This is the bottom plate of a small quadcopter's frame, and the battery hangs from it. Measure from the centre, with y to the nose. Each of four arms offers two M3 threads 19 mm apart, their midpoint at (±46, ±73), on a line square to the arm, which points outward 22° off the x axis. Two M3 standoffs stand at (±18, 116). A speed controller with M3 holes on a 30.5 mm square sits on top at the centre and needs air, and its power joints are soldered in place.

Below hangs a 360 g pack, 44 × 137 × 30 mm, centred at x = -18, in two 20 mm straps at y = ±35. A row of four lamps at x = 31, 14 mm apart, has screws at y = ±34 and sends its leads up through the plate. A camera bracket uses screws at (±8, 140). Ties hold the camera's lead underneath at (-45, ±20) and (-24, 92), a flow board's lead underneath at (45, -42), and two fused supply branches on top at (-36, ±10). Landings reach 5 g, in damp, dusty air. Ten are needed a year.

The pack governs. At 5 g it pulls 18 N, half at each strap, 38 mm inside the arm screws: 9 × 38 = 342 N·mm. Across the central air hole and the lamp slot about 70 mm of width is left, so a 1.5 mm plate sees 342 / 26 = 13 MPa. Phenolic laminate carries that easily, and it insulates under the soldered power joints.

The plate is routed, so its inside corners are round. The waist is 96 mm wide, which leaves nearly 6 mm of material outside the left strap slots. Those slots are 21 × 3 mm and hug the pack's sides. A 52 × 6 mm slot passes the lamp leads.

Three 20 mm holes let air to the speed controller. Small holes beside the cable runs take ties. A narrow tongue reaches forward to the camera's screws.

CAD program (build123d, mm):

```python
"""Lower plate."""

import math
from build123d import *

M3_CLEAR = 3.4
ROTOR_X, ROTOR_Y, PAD_Z, ARM_SWEEP = 175, 125, 99, 22
CORNERS = [(-1, 1), (1, 1), (1, -1), (-1, -1)]
HEADINGS = [180 - ARM_SWEEP, ARM_SWEEP, -ARM_SWEEP, 180 + ARM_SWEEP]
BOSS_X = (-163, -139)
BOSS_Y = 9.5
PLATE_T, PLATE_R = 1.5, 4
TAIL = [(27, -98), (33, -86), (47, -89), (57, -63)]
NOSE = [(57, 63), (47, 89), (31, 91), (27, 116), (17, 152)]
NOSE_R, OUTRIGGER_R, LOWER_WAIST = 14, 20, (48, 50)
OUTRIGGER = [(52, -53), (52, -29), (96, -29), (96, 29), (52, 29), (52, 53)]
OUTRIGGER_ROOTS = [OUTRIGGER[1], OUTRIGGER[-2]]
NOSE_POSTS = [(-18, 116), (18, 116)]
TAIL_WINDOW_Y, TAIL_WINDOW = -70, (18, 26)
DAMPED_WINDOW = 20
STACK_HOLES = 30.5  # standard square of flight and speed controllers
LIGHT_Y = 94
LAMP_X = 31
HOLDER_SCREWS = 68
LAMP_SLOT = (6, 52)
TIE_T = 1
BRACKET_SCREWS = [(-8, 140), (8, 140)]
BATTERY = (44, 137, 30)
BATTERY_X = -18
STRAP_Y = 35
STRAP_T = 1.5
STRAP_SLOT = (3, 21)
BRANCH_FUSE_X = -36
BRANCH_Y = 10
TIE_SPAN = 6
LEAD_TIES = [(-45, -20), (-45, 20), (-24, 92), (45, -42)]  # under the lower plate: three on the camera's lead, one on the flow board's
ARM_PLACES = [Pos(sx * ROTOR_X, sy * ROTOR_Y, PAD_Z) * Rot(0, 0, heading) for (sx, sy), heading in zip(CORNERS, HEADINGS)]


def grid(size, centre=(0, 0)):
    """The four corners of a rectangle, in the rotors' order."""
    return [(centre[0] + sx * size[0] / 2, centre[1] + sy * size[1] / 2) for sx, sy in CORNERS]


def seen(place, *point):
    """Where a point of a placed piece lies in the product."""
    return tuple((place * Pos(*point)).position)


BOSSES = [(x, y) for x in BOSS_X for y in (-BOSS_Y, BOSS_Y)]
LOWER_BOSSES = [seen(place, x, y, 0)[:2] for place in ARM_PLACES for x, y in BOSSES[2:]]
STACK = grid((STACK_HOLES, STACK_HOLES))
HOLDER_HOLES = [(LAMP_X, side * HOLDER_SCREWS / 2) for side in (-1, 1)]
FUSE_TIES = [(BRANCH_FUSE_X, side * BRANCH_Y) for side in (-1, 1)]
TIE_HOLES = [(x + side * (TIE_SPAN + TIE_T) / 2, y) for x, y in LEAD_TIES for side in (-1, 1) if abs(x + side * TIE_SPAN / 2) < LOWER_WAIST[0]]  # or round the edge
TIE_HOLES += [(x, y + side * (TIE_SPAN + TIE_T) / 2) for x, y in FUSE_TIES for side in (-1, 1)]


def plate_outline(waist):
    """A frame plate from its tail to its nose tongue, alike on both sides."""
    half = TAIL + waist + NOSE
    with BuildSketch() as outline:
        Polygon(*half, *[(-x, y) for x, y in reversed(half)], align=None)
        for corner in half[:-1]:
            pair = [v for v in outline.vertices() if math.dist((abs(v.X), v.Y), corner) < 0.01]
            fillet(pair, OUTRIGGER_R if corner in OUTRIGGER_ROOTS else PLATE_R)
        fillet(outline.vertices().group_by(Axis.Y)[-1], NOSE_R)
        with Locations((0, TAIL_WINDOW_Y)):
            RectangleRounded(*TAIL_WINDOW, PLATE_R, mode=Mode.SUBTRACT)
    return outline.sketch


outline = plate_outline([(LOWER_WAIST[0], -LOWER_WAIST[1]), LOWER_WAIST])
with BuildPart() as plate:
    with BuildSketch():
        add(outline)
        with Locations(*LOWER_BOSSES, *NOSE_POSTS, *STACK, *HOLDER_HOLES, *BRACKET_SCREWS, *TIE_HOLES):
            Circle(M3_CLEAR / 2, mode=Mode.SUBTRACT)
        with Locations(*grid((BATTERY[0] + STRAP_T, 2 * STRAP_Y), (BATTERY_X, 0))):
            SlotOverall(STRAP_SLOT[1], STRAP_SLOT[0], rotation=90, mode=Mode.SUBTRACT)
        with Locations((LAMP_X, 0)):  # the floor lamps' leads come up here
            SlotOverall(LAMP_SLOT[1], LAMP_SLOT[0], rotation=90, mode=Mode.SUBTRACT)
        with Locations((0, 0), (0, -TAIL_WINDOW_Y), (0, LIGHT_Y + 3)):  # air for the speed controller
            Circle(DAMPED_WINDOW / 2, mode=Mode.SUBTRACT)
    extrude(amount=PLATE_T)

result = plate.part
```
